In a busway switch unit of 9.8 kg, this part joins the box to the housing that seats on the duct. Positions in mm: across from the centre, along from a datum 4 below the box's load end.
- The box's 1.5 mm back wall is flat to ±111 across.
- Tapping screws, 4.8 with 1.6 pitch, come through the wall at (±103, 36), (±103, 134), (±95.5, 232.5), (-2, 18), (-2, 42). The switch frame's come at (-30, 57), (82, 57), (82, 150), (-81, 190).
- Four more 4.8 tips need only clearance: -46 and 24 across, at 107.25 and 177.5.
- Behind sit the housing, 175 x 262 centred at (0, 142), and two shields with outer faces at ±108.
- Keep clear: a contact base 148 x 66 at (10, 232.5), an insulating sheet 166 x 42 at (0, 221), grommets up to 265.5 along.
- Wall openings stay free: 44 x 30 at (-60, 34); 5 x 20 at (101.35, 190).
- 1,000 a year.

Twelve screws must find thread in this plate, and the housing and shields need a flat seat. A flat laser-cut blank of 2 mm DC01 does that. The housing and shields are welded to it before powder coating.

- The weight is small: 96 N over the eight wall screws averages 12 N each. The thread sets the thickness, since 2 mm holds more than one 1.6 mm pitch and 1.5 mm would not. Pilot holes are 3.8 mm.
- The plate is 221 x 262 mm. Its width leaves 2.5 mm outside each shield for the weld and stays on the flat of the box wall. Its length matches the housing.
- The main window is 170 x 68 mm. It clears the insulating sheet by 2 mm at each end, the contact base by 1 mm above and below, and the grommets by 1 mm.
- Two smaller windows repeat the wall's openings.
- Four 5.5 mm holes let the other screw tips through.

The model, in FreeCAD:

```python
"""Back plate."""

import FreeCAD as App
import Part
from FreeCAD import Vector

PLATE = 2
THICK = 6
PLAY = 0.3
RUN = 0.2
M5_HOLE = 5.5
PILOT = 3.8
WASHER = 1.6
STAB_WINDOW, EARTH_WINDOW = 170, (-60, 34, 44, 30)  # wide; y, z, wide, high
BACK_HALF = 110.5
BACK_Z = 142
BACK_LENGTH = 262
STAB_Z = 232.5
SHIELD_Y = 108
SHIELD_T = 2.5
SHIELD_SCREW = 12.5
STAB_PLATE = (66, 148)
EARTH_LUG = (-18, 30)
BACK_SCREWS = [(s * y, z) for y, z in ((103, 36), (103, 134), (SHIELD_Y - SHIELD_SCREW, STAB_Z)) for s in (-1, 1)]
BACK_SCREWS += [(-2, EARTH_LUG[1] + s * 12) for s in (-1, 1)]  # their heads keep the earth lug from turning
AXLE_Z = 177.5
CHASSIS_SCREWS = [(-30, 57), (82, 57), (82, 150), (-81, 190)]
POLE_PITCH = 35
BLADE_T = 3
POLES = [-46 + k * POLE_PITCH for k in range(4)]  # the fourth is the solid neutral
FAR_SPACER = 56
AXLE_SLEEVE = (14, 8.4, 6)
ARM_Y = POLES[2] + BLADE_T / 2 + FAR_SPACER + 2 * PLAY + THICK
FAR_Y = ARM_Y + AXLE_SLEEVE[2] + 2 * PLAY + PLATE
CLIPS = (-55, -85.5)
FUSE_AT = sum(CLIPS) / 2
WELLS = [(x, y) for x in (0, FUSE_AT) for y in POLES[:3:2]]
BASE_SCREWS = [(y, AXLE_Z + x) for x, y in WELLS]
DUCT_PIVOT, DUCT_Y = (58, 17), FAR_Y + 2 * WASHER + RUN + SHIELD_T
DUCT_LOCK = (90, 8)
DUCT_BARB = (37, 9)
DUCT_SLOT = (DUCT_Y - SHIELD_T / 2, AXLE_Z + DUCT_PIVOT[1] - DUCT_BARB[1] / 2, 2 * SHIELD_T, DUCT_LOCK[1] + DUCT_BARB[1] + 3)


def rounded_plate(y, z, wide, high, radius):
    """A plate centred on (y, z), with its corners rounded."""
    box = Part.makeBox(wide, high, PLATE, Vector(y - wide / 2, z - high / 2, 0))
    return box.makeFillet(radius, [e for e in box.Edges if e.BoundBox.ZLength > PLATE / 2])


def holes(piece, d, points, reach=4):
    """Pierces the piece, within reach of the XY plane."""
    return piece.cut([Part.makeCylinder(d / 2, 2 * reach, Vector(x, y, -reach)) for x, y in points])


part = rounded_plate(0, BACK_Z, 2 * BACK_HALF, BACK_LENGTH, 3)
part = part.cut(rounded_plate(0, STAB_Z, STAB_WINDOW, STAB_PLATE[0] + 2, 2))
for y, z, wide, high in (EARTH_WINDOW, DUCT_SLOT):
    part = part.cut(rounded_plate(y, z, wide, high, 2))
part = holes(part, PILOT, BACK_SCREWS + CHASSIS_SCREWS)
part = holes(part, M5_HOLE, BASE_SCREWS)

result = part
Part.show(result)
```
